Design the one shaft of a 750 W servo motor; rotor, brake and encoder all sit on it. z runs rearward from the mounting face.
- Coupling: plain 19 h6, ending at z=-40.
- Oil seal: its lip runs on 24 mm diameter at z=-1.2.
- Bearing 25 mm bore, 12 wide, from z=6; it fixes the shaft both ways.
- Rotor: 24 mm bore, z=26 to 74, key 5x5x36 centred at z=50.
- Brake hub: 18 mm bore, z=82.3 to 92.3, key 4x4x8, held axially.
- Fixed brake parts with a 19 mm bore, z=94 to 127.
- Bearing 15 mm bore, 9 wide, from z=127.5.
- Encoder hub: 1:10 taper, 9 mm at z=137.5, 6 mm long, drawn on by an M3 screw.
- Loads: 8.4 N m; at the tip 392 N sideways and 147 N of thrust; up to 6,000 rpm.
- Quantity: 20,000 a year.

Every seat is round and on one axis, so the shaft is turned from C45 bar, and its seats are ground between centres. C45 also lets the seal track be hardened against the lip. A grinding wheel can't cut a sharp corner, so each seat ends in an undercut at its shoulder, at z = 18, 26, 82.3 and 127.5. The undercuts are 0.3 mm deep and 1.3 mm wide, like the grooves for the retaining rings, so one tool cuts them all. At z = 26 that leaves 1.7 mm of seat under the rotor's 3 mm balance plate, where a 2 mm undercut would leave only 1 mm.

A 29 mm collar from z = 18 to 26 is the largest diameter. The front bearing stops on one side of it and the rotor on the other. From there the steps only get smaller toward both ends, so each part slides freely to its own seat.

The 19 mm end is the most stressed section: 392 N on a lever of 36.2 mm gives 21 MPa in bending, which is low for this steel.

The rotor seat is 0.03 mm over its bore and the bearing seats 0.01 mm; keys back up the rotor and drive the brake hub. Grooves for retaining rings hold the front bearing and the hub. Behind the hub the shaft drops to 17.8 mm, clear of the fixed brake parts.

The part in build123d (millimetres):

```python
"""Shaft."""

from math import radians, tan
from build123d import *

SHAFT_D, SHAFT_OUT = 19, 40
LEAD_IN = 0.5
SMALL_LEAD_IN = 0.3
SLIP = 0.1
PITCH = {2: 0.4, 3: 0.5, 4: 0.7}
DRILL_POINT = 140
PRESS = 0.03
BEARING_PRESS = 0.01
SEAL_ID = 24
FRONT_BEARING = (25, 47, 12)
FRONT_BEARING_Z = 6
REAR_BEARING = (15, 32, 9)
REAR_BEARING_Z = 127.5
SHAFT_CLIP_D = 23.9
SHAFT_CLIP_T = 1.2
CLIP_PLAY = 0.1
LAMINATIONS = 84
LAMINATION_T = 0.5
STACK_Z = 29
STACK_L = LAMINATIONS * LAMINATION_T
ROTOR_SEAT_D = 24
BALANCE_T = 3
COLLAR_D = 29
NECK_D = 22
ROTOR_KEY = (5, 36, 3, 2.3)
HUB_KEY = (4, 8, 2.5, 1.8)
SHOULDER_Z, CENTRE_D, CENTRE_DRILL, CENTRE_DEPTH = -2.8, 4, 2, 4
TAPER_Z, TAPER_L, TAPER_D, TAPER, END_TAP_DEPTH, END_DRILL_DEPTH = 137.5, 6, 9, 1 / 10, 8, 10
BRAKE_L = 28
FLOOR_Z = 127
AIR_GAP = 0.12
ARMATURE_T = 4.8
POLE_Z = FLOOR_Z - BRAKE_L
ARMATURE_Z = POLE_Z - AIR_GAP - ARMATURE_T
HUB_SEAT_D = 18
HUB_PRESS = 0.012
HUB_L = 10
HUB_GAP = 1.8
HUB_CLIP_D = 17
HUB_Z = ARMATURE_Z - HUB_GAP - HUB_L
# Undercuts where the ground seats meet their shoulders, as wide as the ring grooves
UNDERCUT_W, UNDERCUT_H = SHAFT_CLIP_T + CLIP_PLAY, 0.3


def lean(length, angle):
    """What a face with that draft gains or loses over a length."""
    return length * tan(radians(angle))


def level(z):
    return Plane.XY.offset(z)


def topside(y, x=0, z=0):
    """A plane that faces +Y, where the keyways lie; its y points to the coupling end."""
    return Plane(origin=(x, y, z), x_dir=(1, 0, 0), z_dir=(0, 1, 0))


def half_section(outline):
    """Sketch of a turned outline, to revolve about Z."""
    with BuildSketch(Plane.XZ) as sketch:
        Polygon(*[(d / 2, z) for d, z in outline], align=None)
    return sketch.sketch


def annulus(outer, inner, z=0):
    with BuildSketch(level(z)) as sketch:
        Circle(outer / 2)
        Circle(inner / 2, mode=Mode.SUBTRACT)
    return sketch.sketch


def tapped_hole(size, tap_depth, drill_depth):
    """A blind metric thread with its tap hole and drill point, from z = 0 down."""
    core = size - PITCH[size]
    point = lean(core / 2, 90 - DRILL_POINT / 2)
    with BuildPart() as hole:
        revolve(half_section([(0, 0), (size, 0), (size, -tap_depth), (core, -tap_depth), (core, -drill_depth), (0, -drill_depth - point)]), Axis.Z)
    return hole.part


def undercut(d, shoulder, way=1):
    """The end of a ground seat's outline, up to its shoulder; way is -1 if the seat lies in front of the shoulder."""
    edge, floor = shoulder + way * UNDERCUT_W, d - 2 * UNDERCUT_H
    return [(d, edge), (floor, edge), (floor, shoulder)]


BEARING_BACK = FRONT_BEARING_Z + FRONT_BEARING[2]
COLLAR_BACK, ROTOR_BACK = STACK_Z - BALANCE_T, STACK_Z + STACK_L + BALANCE_T
SHAFT_END, TAPER_END_D = TAPER_Z + TAPER_L, TAPER_D - TAPER_L * TAPER
FRONT_JOURNAL, REAR_JOURNAL = FRONT_BEARING[0] + BEARING_PRESS, REAR_BEARING[0] + BEARING_PRESS
ROTOR_JOURNAL, HUB_JOURNAL = ROTOR_SEAT_D + PRESS, HUB_SEAT_D + HUB_PRESS
SHAFT_CLIP_GROOVE = (FRONT_BEARING_Z - SHAFT_CLIP_T - CLIP_PLAY, FRONT_BEARING_Z)
HUB_CLIP_GROOVE = (HUB_Z + HUB_L, HUB_Z + HUB_L + SHAFT_CLIP_T + CLIP_PLAY)
JOURNAL_Z, HUB_RELIEF_D = 2.5, HUB_SEAT_D - 2 * SLIP
SHAFT_FRONT = [(SHAFT_D - 2 * LEAD_IN, -SHAFT_OUT), (SHAFT_D, LEAD_IN - SHAFT_OUT), (SHAFT_D, SHOULDER_Z - 1), (SHAFT_D + 2, SHOULDER_Z),
               (SEAL_ID - 2 * SMALL_LEAD_IN, SHOULDER_Z), (SEAL_ID, SHOULDER_Z + LEAD_IN), (SEAL_ID, JOURNAL_Z), (FRONT_JOURNAL, JOURNAL_Z + LEAD_IN),
               *undercut(FRONT_JOURNAL, BEARING_BACK, -1), (COLLAR_D, BEARING_BACK), (COLLAR_D, COLLAR_BACK)]
SHAFT_REAR = [(TAPER_END_D, SHAFT_END), (TAPER_D, TAPER_Z), (REAR_JOURNAL - 2 * LEAD_IN, TAPER_Z), (REAR_JOURNAL, TAPER_Z - LEAD_IN),
              *undercut(REAR_JOURNAL, REAR_BEARING_Z), (HUB_RELIEF_D, REAR_BEARING_Z), (HUB_RELIEF_D, HUB_Z + HUB_L + LEAD_IN), (HUB_JOURNAL, HUB_Z + HUB_L),
              *undercut(HUB_JOURNAL, HUB_Z), (NECK_D, HUB_Z), (NECK_D, ROTOR_BACK + 2), (ROTOR_JOURNAL, ROTOR_BACK + LEAD_IN), *undercut(ROTOR_JOURNAL, COLLAR_BACK)]
KEY_SEATS = [(key, middle, d / 2 - key[2]) for key, middle, d in ((ROTOR_KEY, STACK_Z + STACK_L / 2, ROTOR_SEAT_D), (HUB_KEY, HUB_Z + HUB_L / 2, HUB_SEAT_D))]

with BuildPart() as shaft:
    revolve(half_section([(0, -SHAFT_OUT), *SHAFT_FRONT, *SHAFT_REAR[::-1], (0, SHAFT_END)]), Axis.Z)
    for d, (z, _) in ((SHAFT_CLIP_D, SHAFT_CLIP_GROOVE), (HUB_CLIP_D, HUB_CLIP_GROOVE)):
        extrude(annulus(COLLAR_D, d, z), SHAFT_CLIP_T + CLIP_PLAY, mode=Mode.SUBTRACT)
    # Centre hole to DIN 332 A
    cone, point = (CENTRE_D - CENTRE_DRILL) / 2 / tan(radians(30)), lean(CENTRE_DRILL / 2, 90 - DRILL_POINT / 2)
    centre = [(0, 0), (CENTRE_D, 0), (CENTRE_DRILL, cone), (CENTRE_DRILL, CENTRE_DEPTH), (0, CENTRE_DEPTH + point)]
    revolve(half_section([(d, z - SHAFT_OUT) for d, z in centre]), Axis.Z, mode=Mode.SUBTRACT)
    with Locations((0, 0, SHAFT_END)):
        add(tapped_hole(3, END_TAP_DEPTH, END_DRILL_DEPTH), mode=Mode.SUBTRACT)
        Cone(0, CENTRE_D / 2, CENTRE_D / 2 / tan(radians(30)), align=(Align.CENTER, Align.CENTER, Align.MAX), mode=Mode.SUBTRACT)
    for (width, length, *_), middle, floor in KEY_SEATS:
        with BuildSketch(topside(floor, 0, middle)):
            SlotOverall(length, width, rotation=90)
        extrude(amount=width, mode=Mode.SUBTRACT)

result = shaft.part
```
